This tray holds the control electronics of a mobile robot, about 2.6 kg in all, and is wired on the bench before it goes in. The units measure 170 x 100, 150 x 100, 130 x 60, 100 x 64, 70 x 64 and 60 x 64 mm, plus a 130 x 90 mm circuit board. It lies on two steel bars 370 mm apart, 30 mm wide and 296 mm long. Each bar has two M16 threads 224 mm apart, and M5 threads 30 mm to each side of its middle. Posts 25 mm thick screw into the M16 threads after the tray is in, and each brings down as much as 470 N of deck load.

A fan 80 mm high, level with the tray, draws air from the front; its guard stands 162 mm behind the bars' middle. Seventeen cables come up past the front edge. One hundred a year.

The units decide the area: 400 x 306 mm takes them all in one layer, with the boxed units' screws reached from below. The rear edge stops 13 mm short of the fan's guard, so air passes along both faces.

The sheet is 3 mm aluminium, laser cut with one fold. It is light to lift in when wired, and it spreads the units' heat. Clearance holes of 16.5 mm let the posts' studs through to the bars, so their shoulders clamp the tray. The deck load on a shoulder is at most 470 N on about 240 mm², or 2 MPa, which aluminium bears easily.

The front edge folds down by 26 mm. The lip stiffens the span between the bars and gives the rising cables a face to be held on, with two 6 mm holes for push-in saddles. The circuit board stands on four clinched standoffs, so their holes in the tray are reamed to 4.2 mm.

CAD program (build123d, mm):

```python
"""Upper tray. Its underside lies on z = 0 and its front points to -y; the middle of the bars is at x = 0, y = 65."""

from build123d import *

CLEAR = {3: 3.4, 4: 4.5, 5: 5.5, 6: 6.6, 8: 9, 10: 11, 12: 13.5}
SHEET = 3
POST_X = 185
POSTS_Y = (-47, 177)
POST_THREAD = 16
TRAY_Z = 375
INNER_Y = sum(POSTS_Y) / 2
POST_Z = TRAY_Z + SHEET
TRAY, TRAY_LIP, TRAY_BAR_SCREWS = (400, 306), 26, 30
TRAY_FRONT = -92
RISERS_X = (-78, 92)
RISERS_Z = -14
BOARD_AT = (92, -35)
BOARD_HOLES = (120, 80)
SADDLE_HOLE = 6
COMPUTER = ((150, 100, 46), ("supply", "net", "shell", "board", "audio"))
NET_SWITCH = ((100, 64, 28), ("safety", "computer", "radio", "supply"))
RADIO = ((60, 64, 26), ("net", "aerial"))
AMPLIFIER = ((70, 64, 26), ("audio", "speaker", "microphone"))
SAFETY = ((170, 100, 40), ("right scanner", "bumper", "right stop", "right brake", "coil 1", "coil 2", "left brake", "left stop", "left scanner"),
          ("RAIL", "pod", "docking", "rear scanner", "rear stop", "release", "pilot", "net", "board"))
CONVERTER = ((130, 60, 34), ("OUT", "IN"))
SIDES = (1, -1)  # left, right
UP = (Align.CENTER, Align.CENTER, Align.MIN)
CUT = Mode.SUBTRACT
X, Y, Z = Vector(1, 0, 0), Vector(0, 1, 0), Vector(0, 0, 1)


def at(point, way=Z, across=None):
    """A place whose z points that way."""
    return Location(Plane(point, x_dir=across or (Y if abs(Vector(way).X) > 0.9 else X), z_dir=way))


def grid(dx, dy, x=0, y=0):
    return [(x + i * dx / 2, y + j * dy / 2) for i in SIDES for j in SIDES]


def corners(sketch, *points):
    return [sketch.vertices().sort_by_distance((*p, 0))[0] for p in points]


def holes(d, places):
    with Locations(*places):
        Hole(d / 2)


def bent(plane, points, t, r):
    """The section of a bent sheet: points are the corners of one face, and the metal lies to the left of their run."""
    p = [Vector(*q) for q in points]
    left = [Z.cross(b - a).normalized() for a, b in zip(p, p[1:])]
    other = [q + (m + n) * (t / (1 + m.dot(n))) for q, m, n in zip(p, [left[0], *left], [*left, left[-1]])]
    with BuildSketch(plane) as section:
        Polygon(*[(q.X, q.Y) for q in p + other[::-1]], align=None)
        for k in range(1, len(p) - 1):
            outer, inner = (p[k], other[k]) if left[k - 1].cross(left[k]).Z > 0 else (other[k], p[k])
            fillet(corners(section, (inner.X, inner.Y)), r)
            fillet(corners(section, (outer.X, outer.Y)), r + t)
    return section.sketch


POSTS = [(s * POST_X, y) for s in SIDES for y in POSTS_Y]


def unit_feet(size):
    return grid(size[0] - 40, size[1] - 40) if size[0] * size[1] > 9000 else [(s * (size[0] / 2 - 10), 0) for s in SIDES]


def seat(x, y, z, turn=0):
    return Location((x, y, z), (0, 0, turn))


UPPER_UNITS = {"Computer-1": (COMPUTER, seat(-88, 160, POST_Z)), "Network switch-1": (NET_SWITCH, seat(85, 92, POST_Z)), "Radio-1": (RADIO, seat(130, 178, POST_Z)),
               "Amplifier-1": (AMPLIFIER, seat(45, 178, POST_Z)), "Safety controller-1": (SAFETY, seat(-78, -36, POST_Z)), "Converter-2": (CONVERTER, seat(-88, 66, POST_Z))}
UPPER_FEET = [tuple((place * Pos(*p)).position)[:2] for unit, place in UPPER_UNITS.values() for p in unit_feet(unit[0])]
BOARD_FEET = grid(*BOARD_HOLES, *BOARD_AT)
TRAY_BOLTS = grid(2 * POST_X, 2 * TRAY_BAR_SCREWS, 0, INNER_Y)

front, rear = TRAY_FRONT, TRAY_FRONT + TRAY[1]
with BuildPart() as tray:
    extrude(bent(Plane.YZ, [(rear, SHEET), (front, SHEET), (front, SHEET - TRAY_LIP)], SHEET, SHEET), TRAY[0] / 2, both=True)
    holes(CLEAR[4], UPPER_FEET)
    holes(CLEAR[5], TRAY_BOLTS)
    holes(POST_THREAD + 0.5, POSTS)
    holes(4.2, BOARD_FEET)  # clinch standoffs M3
    with Locations(*[at((x, front, RISERS_Z), Y) for x in RISERS_X]):
        Cylinder(SADDLE_HOLE / 2, SHEET, align=UP, mode=CUT)

result = tray.part
```
